The shaft coupling in each leg of a test platform needs a housing that also carries the leg's thrust: 5 kN either way, and in an overrun 8 kN of pull or 11 kN of push.

Datum: its foot face, z away from the motor. The foot stands on a plate with a 60 mm centring bore. Four M6 screws come up through that plate, 40 mm from the axis at 0°, 90°, 180° and 270°, and reach 11.5 mm in. At z = 96 follows a bearing cap, 92 mm square, with a boss 68 mm wide and 4 high pointing back at the foot. Four M10 × 60 screws on a 72 mm square run through your part into the cap and beyond, and are put in from the foot end before the plate is fitted. They need 40 mm from the seat of the head to the cap's far face, the cap being 26 mm thick.

A 40 mm coupling turns inside from z = 5 to 71. Stay within a 140 mm circle. The centring must be true to hundredths. Sixty a year.

The part has to centre two neighbours and let four long screws pass. It is turned from 6061 bar, then milled.

The spigot, 60 mm, and the recess for the cap's boss, 68 mm in H6, keep the shafts in line. The bore is 50 mm, 5 mm clear of the coupling.

At the cap end is a 92 mm square flange, 14 mm thick, which with the cap's 26 mm gives the screws their 40. Below it the body tapers from 104 mm at the foot to 84 mm. Four round scallops of 27 mm radius run its full height, so the M10 screws and a key come straight up from the foot.

Between the scallops stand four ribs, 28 mm wide at their narrowest, each with one of the M6 threads, 15 mm deep. The body's thinnest wall is 6 mm. Even a plain ring of that wall, 1,056 mm², would see only 10 MPa at 11 kN.

The model, in build123d:

```python
"""Coupling housing."""

from build123d import *

PITCH = {5: 0.8, 6: 1, 8: 1.25, 10: 1.5, 12: 1.75, 16: 2}
CORE = {5: 4.2, 6: 5, 8: 6.8, 10: 8.5, 12: 10.2}  # tap drills
CLEAR = {5: 5.5, 6: 6.6, 8: 9, 10: 11, 12: 13.5, 16: 18}
LEAD_IN = 0.5
PILOT_PLAY = 0.01  # the middle of an h6 band, in an H6 bore
MIN, MAX = (Align.CENTER, Align.CENTER, Align.MIN), (Align.CENTER, Align.CENTER, Align.MAX)
TUBE_SPIGOT = 4
NECK_L = 96
NECK_FLANGE = 14
NECK_D = (104, 84)
NECK_BORE = 50
NECK_SPIGOT = 60
NECK_TAP = 15
NECK_HOLES = [(40, 0), (0, 40), (-40, 0), (0, -40)]
SCALLOP_AT, SCALLOP_R = 41, 27
CAP_W, CAP_CORNER, CAP_STOCK = 92, 6, 128
TIE_HOLES = [(x, y) for x in (-36, 36) for y in (-36, 36)]  # ISO 15552, size 80
REAR_BOSS_D = 68
REAR_BOSS = 4


def corners(outside, inside=None):
    """The half section of a turned piece as (r, z). Both lists rise in z; a corner is (diameter, z) or (diameter, z, chamfer)."""
    ring = [*outside, *reversed(inside or [(0, outside[0][1]), (0, outside[-1][1])])]
    spots, points = [Vector(c[0] / 2, c[1]) for c in ring], []
    for k, (corner, spot) in enumerate(zip(ring, spots)):
        near = (spots[k - 1], spots[(k + 1) % len(ring)])
        points += [spot + (n - spot).normalized() * corner[2] for n in near] if len(corner) > 2 else [spot]
    return [(p.X, p.Y) for p in points]


def half_section(outside, inside=None):
    with BuildSketch(Plane.XZ) as sketch:
        Polygon(*corners(outside, inside), align=None)
    return sketch.sketch


def tapped(size, depth, pitch=None):
    """Blind threads at the current locations, drilled three pitches deeper."""
    Cylinder(size / 2, depth, align=MAX, mode=Mode.SUBTRACT)
    Cylinder((size - pitch if pitch else CORE[size]) / 2, depth + 3 * (pitch or PITCH[size]), align=MAX, mode=Mode.SUBTRACT)


def cap_square(z):
    with BuildSketch(Plane.XY.offset(z)) as sketch:
        RectangleRounded(CAP_W, CAP_W, CAP_CORNER)
    return sketch.sketch


FLIP = Rot(180, 0, 0)
NECK_BODY = NECK_L - NECK_FLANGE
NECK = ([(NECK_SPIGOT - PILOT_PLAY, -TUBE_SPIGOT, LEAD_IN), (NECK_SPIGOT - PILOT_PLAY, 0), (NECK_D[0], 0), (NECK_D[1], NECK_BODY), (CAP_STOCK, NECK_BODY), (CAP_STOCK, NECK_L)],
        [(NECK_BORE, -TUBE_SPIGOT, LEAD_IN), (NECK_BORE, NECK_L - REAR_BOSS - 1), (REAR_BOSS_D, NECK_L - REAR_BOSS - 1), (REAR_BOSS_D, NECK_L, LEAD_IN)])
SCALLOPS = [(x * SCALLOP_AT, y * SCALLOP_AT) for x in (-1, 1) for y in (-1, 1)]

with BuildPart() as neck:
    extrude(cap_square(NECK_BODY), amount=NECK_FLANGE)
    with Locations((0, 0, NECK_BODY)):
        Cylinder(CAP_STOCK / 2, NECK_L, align=MAX)
    revolve(half_section(*NECK), Axis.Z, mode=Mode.INTERSECT)
    with Locations(*SCALLOPS):
        Cylinder(SCALLOP_R, NECK_BODY, align=MIN, mode=Mode.SUBTRACT)  # leave four ribs and free the screw heads
    with Locations(*TIE_HOLES):
        Hole(CLEAR[10] / 2)
    with Locations(*[Pos(at) * FLIP for at in NECK_HOLES]):
        tapped(6, NECK_TAP)

result = neck.part
```
